Background: a live lathe centre has a thrust bearing whose fixed washer must hand its load to a step in the housing. This ring stands between them and does not turn.

From the washer's back face, at 0:
- Washer 21 x 35, with its balls on a 27.5 mm circle.
- Housing chamber 38 mm in diameter, ending at 5 mm in a step. The step is open inside 36 mm. A cone at the chamber's mouth narrows from 42 to 38 mm over 3 mm.
- A 20 mm shaft turns through the middle at up to 4,000 rpm.
- A ball bearing, 15 x 35 x 11, begins at 5.6 mm and must not be touched.
- Oil arrives in the chamber round the thrust bearing and has to reach that ball bearing.
- During assembly the ring rides on the shaft into the chamber, so the shaft must roughly centre it.
- Thrust 4,000 N. Yearly number 5,000.

The load comes in near a 27.5 mm circle and leaves outside 36 mm, so the ring is a 4 mm flange, 37.8 mm across, with a raised face of 30 mm that backs the washer behind its balls. On the step it bears from 36.0 to 37.8 mm, 104 mm², or 38 MPa at 4,000 N. Plain C45 is enough.

The raised face is 1 mm high. That leaves a gap under the washer's rim, and oil flows through it into four 2.5 mm holes on a 33 mm circle. The holes lie just outside the raised face and inside the step's opening, so neither contact is cut and neither end is blocked.

A 20.6 mm bore clears the turning shaft by 0.3 mm all round, yet centres the ring well enough on the way in for the cone to lead it into the chamber, where it has 0.1 mm all round. The flange's edge on the washer's side is chamfered.

The ring is turned and parted from bar, drilled, tumbled and ground parallel, so that the washer sits square.

The model, in OpenSCAD:

```openscad
// Outer spacer.

$fn = 96;

OUTER_SPACER_T = 5;
SPACER_STEP = 1;
SPACER_PLAY = 0.1;
BACKING_D = 30;  // backs the washer past the balls' circle
OUTER_SPACER_BORE = 20.6;  // runs clear of the journal, which centres it on the way in
// through the outer spacer to the rear bearing
OILWAY_D = 2.5;
OILWAY_CIRCLE = 33;
OILWAYS = 4;
SMALL_EDGE = 0.3;
CHAMBER_D = 38;
OUTER_SPACER_D = CHAMBER_D - 2 * SPACER_PLAY;
eps = 0.01;

// The stepped ring, with the chamfer on the flange's rim, on the washer's side.
module ring() {
    rotate_extrude()
        polygon([
            [OUTER_SPACER_BORE / 2, 0],
            [BACKING_D / 2, 0],
            [BACKING_D / 2, SPACER_STEP],
            [OUTER_SPACER_D / 2 - SMALL_EDGE, SPACER_STEP],
            [OUTER_SPACER_D / 2, SPACER_STEP + SMALL_EDGE],
            [OUTER_SPACER_D / 2, OUTER_SPACER_T],
            [OUTER_SPACER_BORE / 2, OUTER_SPACER_T]
        ]);
}

module oilways() {
    for (i = [0 : OILWAYS - 1])
        rotate([0, 0, i * 360 / OILWAYS])
            translate([OILWAY_CIRCLE / 2, 0, -eps])
                cylinder(d = OILWAY_D, h = OUTER_SPACER_T + 2 * eps);
}

difference() {
    ring();
    oilways();
}
```
